I need a propeller for a small toy quadcopter, turning counter-clockwise seen from above. It must lift 0.7 N at 7,000 rpm and take no more than 7 mN m.

Everything is measured from the top of the shaft's head, which is a hexagon, 3 mm across flats and 7.1 mm long. An M1.6 x 4 screw goes into it from above; its head is 3.2 mm across and 1.3 mm high. The screw must enter the shaft by 3 mm.

Below are a motor cap, 6 mm down and out to 14 mm from the axis, and guard legs, 13.8 mm down. The body's shoulder comes to 5.3 mm below the datum at about 67 mm from the axis. The nearest rotor's axis is 160 mm away.

Children will fly it into hedges and walls, and a parent will change it. Volume is 200,000 a year.

A large, slow disc costs the least power. I take 135.6 mm, which leaves 24 mm to the next rotor's tips. The torque I expect is 6.6 mN m.

It is moulded in polypropylene, which bends in a crash where a stiffer plastic snaps. The blades are widest near the hub, 16.9 mm at 21 mm from the axis, with a pitch of 18.5° that falls to about 10° at the tip as the speed rises. They thin from 1.5 to 0.85 mm, and the tips are rounded.

The blades cone upward by 1.5°. That lifts the tips by 1.8 mm, and they pass the body's shoulder with nearly 6 mm to spare.

The hub has a hexagonal socket 0.08 mm wider than the head, opening slightly downward so that it leaves the mould and slides on easily. A 1 mm web above it is clamped by the screw, whose head sits in a 6.2 mm recess.

The model, in build123d:

```python
"""Propeller CCW. The shaft's axis is z, upward; the top of the shaft's head, the brief's datum, is at z = 45.5."""

import functools
import math
from build123d import *

DRAFT = 2.0
PIN_DRAFT = 0.7
PROP_D, BLADE_Z, TIP_R, CAMBER, CONE, BLADE_STEP, BLADE_EDGE = 135.6, 45.5, 3, 0.05, 1.5, 7, 0.7
BLADE = [(10.4, 0, 1.5), (11.7, 13, 1.5), (14.8, 18, 1.35), (16.9, 18.5, 1.2), (16.4, 17, 1.1), (15.3, 15.5, 1), (14.2, 14, 0.95), (13.1, 12.5, 0.9), (12, 11.5, 0.9), (10.9, 10.5, 0.85), (9.8, 9.5, 0.85)]
PROP_HUB, HUB_BOTTOM, HUB_TOP, RECESS_D, RECESS_Z, SHAFT_TOP = 8.4, 40, 49, 6.2, 46.5, 45.5
PROP_STEM = 5.8
PROP_SCREW = 1.6
DRIVE_CCW = (6, 3)


def tan(degrees):
    return math.tan(math.radians(degrees))


def outline(corners, inset=0.0, z=0.0):
    """A level wire, counter-clockwise through corners (x, y, radius), moved in by inset."""
    points, arcs = [Vector(x, y, z) for x, y, _ in corners], []
    for k, (point, corner) in enumerate(zip(points, corners)):
        a, b = (point - points[k - 1]).normalized(), (points[(k + 1) % len(points)] - point).normalized()
        turn = math.atan2(a.cross(b).Z, a.dot(b))
        point += Vector(-a.Y - b.Y, a.X + b.X) * (inset / (1 + a.dot(b)))
        r = corner[2] and max(corner[2] - inset * math.copysign(1, turn), 0.2)
        reach = r * math.tan(abs(turn) / 2)
        arcs.append((point - a * reach, point + (b - a).normalized() * (r / math.cos(turn / 2) - r), point + b * reach))
    edges = []
    for arc, following in zip(arcs, arcs[1:] + arcs[:1]):
        if (arc[0] - arc[2]).length > 1e-6:
            edges.append(Edge.make_three_point_arc(*arc))
        if (arc[2] - following[0]).length > 1e-6:
            edges.append(Edge.make_line(arc[2], following[0]))
    return Wire(edges)


def prism(corners, z0, z1, inset=0.0, draft=0.0, edge=0.0):
    """From z0 to z1, narrowing by its draft, with an edge radius at z1."""
    if draft:
        solid = Solid.make_loft([outline(corners, inset, z0), outline(corners, inset + abs(z1 - z0) * tan(draft), z1)], ruled=True)
    else:
        solid = Solid.extrude(Face(outline(corners, inset, z0)), (0, 0, z1 - z0))
    return solid.fillet(edge, [e for e in solid.edges() if abs(e.center().Z - z1) < 1e-4]) if edge > 0.1 else solid


def peg(x, y, d, z0, z1, draft=PIN_DRAFT):
    """A boss or a core pin, d across at z0, narrowing toward z1."""
    base, length = Plane((x, y, z0), x_dir=(1, 0, 0), z_dir=(0, 0, z1 - z0)), abs(z1 - z0)
    return Solid.make_cone(d / 2, d / 2 - length * tan(draft), length, base) if draft else Solid.make_cylinder(d / 2, length, base)


def regular(sides, flats):
    reach = flats / 2 / math.cos(math.pi / sides)
    return [(reach * math.cos(a), reach * math.sin(a), 0) for a in (2 * math.pi * k / sides for k in range(sides))]


def add_all(*solids, mode=Mode.ADD):
    add(list(solids), mode=mode)


def cut(*solids):
    add(list(solids), mode=Mode.SUBTRACT)


def blade_rows():
    """Even stations from tip to tip; the leading edge of a counter-clockwise blade is the high one."""
    return [(-k * BLADE_STEP, chord, -pitch, t) for k, (chord, pitch, t) in reversed(list(enumerate(BLADE))) if k] + [(k * BLADE_STEP, *row) for k, row in enumerate(BLADE)]


def parabola(start, middle, end):
    return Edge.make_bezier(start, middle * 2 - (start + end) / 2, end)


def blade_line(row, margin, share):
    """Three points across a blade, at a share of its thickness from the camber line."""
    r, chord, pitch, t = row
    half, bow = chord / 2 + margin, CAMBER * chord * min(abs(r) / 12, 1)
    height = lambda y: BLADE_Z + abs(r) * tan(CONE) + y * tan(pitch) + bow * (0.5 - (2 * y / chord) ** 2) + share * (t - (t - BLADE_EDGE) * (2 * y / chord) ** 2)
    return [Vector(r, y, height(y)) for y in (-half, 0, half)]


@functools.cache
def under_blades():
    """All that lies below the blades' camber surface."""
    sections = []
    for row in blade_rows():
        line = blade_line(row, 2, 0)
        feet = [Vector(row[0], side * 14, HUB_BOTTOM - 4) for side in (1, -1)]
        sections.append(Wire([parabola(*line), *Wire.make_polygon([line[2], *feet, line[0]], close=False).edges()]))
    return Solid.make_loft(sections)


drive = DRIVE_CCW

sections = []
for row in blade_rows():
    under, over = blade_line(row, 0.8, -0.5), blade_line(row, 0.8, 0.5)
    sections.append(Wire([parabola(*under), Edge.make_line(under[2], over[2]),
                          parabola(*over[::-1]), Edge.make_line(over[0], under[0])]))
with BuildPart() as propeller:
    with BuildSketch(Plane.XY.offset(HUB_BOTTOM - 2)) as plan:
        with BuildLine():
            edges = [Spline(*((r, side * chord / 2) for r, chord, _, _ in blade_rows())) for side in (1, -1)]
            for end in (0, 1):
                Line(edges[0] @ end, edges[1] @ end)
        make_face()
        Rectangle(PROP_D, 30, mode=Mode.INTERSECT)
        fillet(plan.vertices(), TIP_R)
    extrude(amount=15)
    add(Solid.make_loft(sections), mode=Mode.INTERSECT)
    add_all(peg(0, 0, PROP_HUB, HUB_TOP, BLADE_Z - 2, -PIN_DRAFT).cut(under_blades()).solid(), peg(0, 0, PROP_STEM, HUB_BOTTOM, BLADE_Z + 1, -DRAFT))
    cut(peg(0, 0, RECESS_D, RECESS_Z, HUB_TOP, 0), peg(0, 0, PROP_SCREW + 0.2, SHAFT_TOP, RECESS_Z, 0))
    cut(prism(regular(drive[0], drive[1] + 0.08), SHAFT_TOP, HUB_BOTTOM, draft=-PIN_DRAFT))

result = propeller.part
```
